- Closes the top of a delivery robot's electronics box against water that drips from the locker above (IP44).
- Datum: centre of the box's top rim.
- Rim: outside 690 x 576 mm, 18 mm wide along the long sides, 2 mm thick. Along the short ends it is as wide but turns into the box, and lies flat from x = ±323 to ±341.
- Thread: M4 nuts in the rim at x = ±100 and ±300, y = ±279.
- Seal: foam tape 14 mm wide and 1.5 thick, to be squeezed to 1 mm.
- Room: frame tubes cross 15 mm above the rim, and frame posts begin at x = ±353. The lid must slide in sideways between rim and tubes.
- Carries no load but its own weight and road shocks.
- 100 a year.

Dripping water must not reach the foam from the side, so the lid is a shallow pan that laps over the rim. It is cut by laser from 1.5 mm 5052 sheet, bent down on all four edges and powder coated.

Outside it measures 695 x 581 mm and is 9 mm high. Its lips pass the rim with 1 mm to spare all round and reach 6.5 mm below the rim's top. The bends stop at the corners of the flat sheet, and alone would leave a 3 mm square open at each, right over the rim's own corner, where dripping water could get under the lid. A bead of polyurethane sealant closes all four after coating; inside, it is wiped flush with the lips, as the rim passes 1 mm away. The lips also stiffen the edges between screws. A deeper lip would soon foul: with 15 mm above the rim, the pan must rise over it and still pass under the tubes.

Twelve 5 mm holes take M4 screws with some play for the bent rim. Eight lie along the long sides, and two in each short end, at x = ±332 and y = ±93. Without these four, the lip of the short ends would be too weak to press the foam over the 558 mm between the corner screws. Even soft foam, at 0.01 N/mm², pushes back with 0.14 N/mm. Lip and nearby sheet have a second moment of about 260 mm⁴, and would bow by 2 mm even if held rigidly at both ends; the squeeze is only 0.5 mm. Over the 186 mm that the four leave between screws, the same foam bows the lip by 0.12 mm at most, even if it can tilt freely at each screw, so at least 0.38 mm of squeeze remains.

The brief lists no nuts under these four holes. They are asked of the box's designer: four M4 press nuts in the rim, at the same x and y. There the rim turns into the box, so each of these screws also has a sealing washer under its head. A spray test should still look there first.

The model, in CadQuery:

```python
"""Tray lid. z = 0 is the underside of its sheet, 1 mm above the top of the box's rim."""

import cadquery as cq

SHEET = 1.5
TRAY_X = 345
TRAY_T = 2
TRAY_INSIDE = 266
TRAY_RIM = 18
LID_SCREW_X = (-300, -100, 100, 300)
END_SCREW_Y = (-93, 93)
SIDES = (-1, 1)


def flanged(plane, half_width, half_length, thickness, length):
    """A plate with a flange bent down along two opposite edges; length is the straight part."""
    inside, outside = half_width + thickness, half_width + 2 * thickness
    bottom = -thickness - length
    return (
        cq.Workplane(plane)
        .moveTo(-half_width, thickness)
        .lineTo(half_width, thickness)
        .tangentArcPoint((outside, -thickness), relative=False)
        .lineTo(outside, bottom)
        .lineTo(inside, bottom)
        .lineTo(inside, -thickness)
        .tangentArcPoint((half_width, 0), relative=False)
        .lineTo(-half_width, 0)
        .tangentArcPoint((-inside, -thickness), relative=False)
        .lineTo(-inside, bottom)
        .lineTo(-outside, bottom)
        .lineTo(-outside, -thickness)
        .tangentArcPoint((-half_width, thickness), relative=False)
        .close()
        .extrude(half_length, both=True)
    )


RIM_Y = TRAY_INSIDE + 2 * TRAY_T + TRAY_RIM
RIM_NUTS = [(x, RIM_Y - TRAY_RIM / 2) for x in LID_SCREW_X]
LID_SCREWS = [(x, s * y) for s in SIDES for x, y in RIM_NUTS]
END_SCREWS = [(s * (TRAY_X - 2 * TRAY_T - TRAY_RIM / 2), y) for s in SIDES for y in END_SCREW_Y]  # over the inside of the box, so with sealing washers

x, y, lip = TRAY_X + 1 - SHEET, RIM_Y + 1 - SHEET, 6
lid = (
    flanged("XZ", x, y, SHEET, lip)
    .union(flanged("YZ", y, x, SHEET, lip))  # sealant, which isn't drawn, closes the corners between the lips
    .cut(cq.Workplane("XY").pushPoints(LID_SCREWS + END_SCREWS).circle(5 / 2).extrude(SHEET))
)

result = lid
```
